Seat for a 34.5 kV bushing on a transformer's cover; 240 a year.
- The bushing's flange is 270 mm across and 17 mm thick, held by four M12 x 40 bolts on a 235 mm circle. Its sleeve, 100 mm across, passes through the seat.
- The flange must close metal to metal over a nitrile ring of 165 mm mean diameter, 12 mm wide and 4 mm thick, squeezed by a quarter.
- Three seats stand on welded tubes, 194 mm outside and 178 mm inside. The fourth lies straight on a stainless strip 300 mm wide with a 110 mm hole. One design should suit both.
- The conductor inside carries 669 A at 60 Hz, and the seat must not heat from it.
- The joint holds nitrogen at up to 0.7 bar, and full vacuum during filling.
- Rain, sun, -20 to 40 C.

Round 669 A a ring of mild steel would heat, so the pad is 304 stainless. It is plasma-cut 25 mm thick, drilled and tapped right through, welded on, and only then faced to 24 mm and grooved, because welding would pull a finished sealing face out of flat. The threads come first, because over the strip a tap could not cut them in full to the bottom: its tapered end needs some 3 mm.

The 24 mm come from the bolts: 40 - 17 = 23 mm of each enters the pad, and 1 mm remains before it would touch the strip underneath. The threads can go right through. On a tube they open outside it, 14.5 mm from its wall. On the strip they end on solid plate, but that does not seal them: with a weld round the outside only, nitrogen creeps from the bore between pad and strip into the threads, and out past the bolts. There the pad is also welded gas-tight to the strip round the 110 mm bore, before it is faced, with a TIG bead no more than 2 mm high, which leaves 3 mm round the sleeve.

The groove is 3 mm deep, which squeezes the 4 mm ring by a quarter. It is 19 mm wide, because the squeezed rubber needs 12 x 4 / 3 = 16 mm.

The bore is 110 mm, 5 mm clear round the sleeve. The outside is 280 mm, which carries the whole flange and leaves 10 mm of strip on each side for the weld.

The part in FreeCAD (millimetres). The model shows the finished pad: its 12 mm holes stand for the M12 threads, and the 25 mm blank and the welds are as described above.

```python
"""LV pad."""

import FreeCAD as App
import Part
from FreeCAD import Vector
from math import cos, radians, sin

GASKET = 3
GROOVE_W = 19
RING_T = 24  # the pad's thickness, once it is faced after welding
LV_RING_D = 280
LV_CIRCLE = 235
LV_BOLTS = 4
LV_HOLE = 110  # on the strip, a TIG weld round its foot keeps the gas out of the bolts' threads
LV_SEAL = 165


def face_groove(d, z, width=GROOVE_W, depth=GASKET):
    """A seal's groove of mean diameter d, in the face at z."""
    base = Vector(0, 0, z - depth)
    outer = Part.makeCylinder((d + width) / 2, depth, base)
    inner = Part.makeCylinder((d - width) / 2, depth, base)
    return outer.cut(inner)


def ring(outer, inner, t, hole=0, places=()):
    """A flat ring, disc or tube on z = 0, with a pattern of holes."""
    p = Part.makeCylinder(outer / 2, t)
    if inner:
        p = p.cut(Part.makeCylinder(inner / 2, t))
    if hole:
        for x, y in places:
            p = p.cut(Part.makeCylinder(hole / 2, t, Vector(x, y, 0)))
    return p


def polar(r, angle):
    return r * cos(radians(angle)), r * sin(radians(angle))


def circle_of(n, d, start=0):
    return [polar(d / 2, start + 360 * k / n) for k in range(n)]


def sealing_pad(outer, bore, seal, bolts):
    return ring(outer, bore, RING_T, 12, bolts).cut(face_groove(seal, RING_T))


flange_holes = circle_of(LV_BOLTS, LV_CIRCLE, 180 / LV_BOLTS)

result = sealing_pad(LV_RING_D, LV_HOLE, LV_SEAL, flange_holes)
Part.show(result)
```
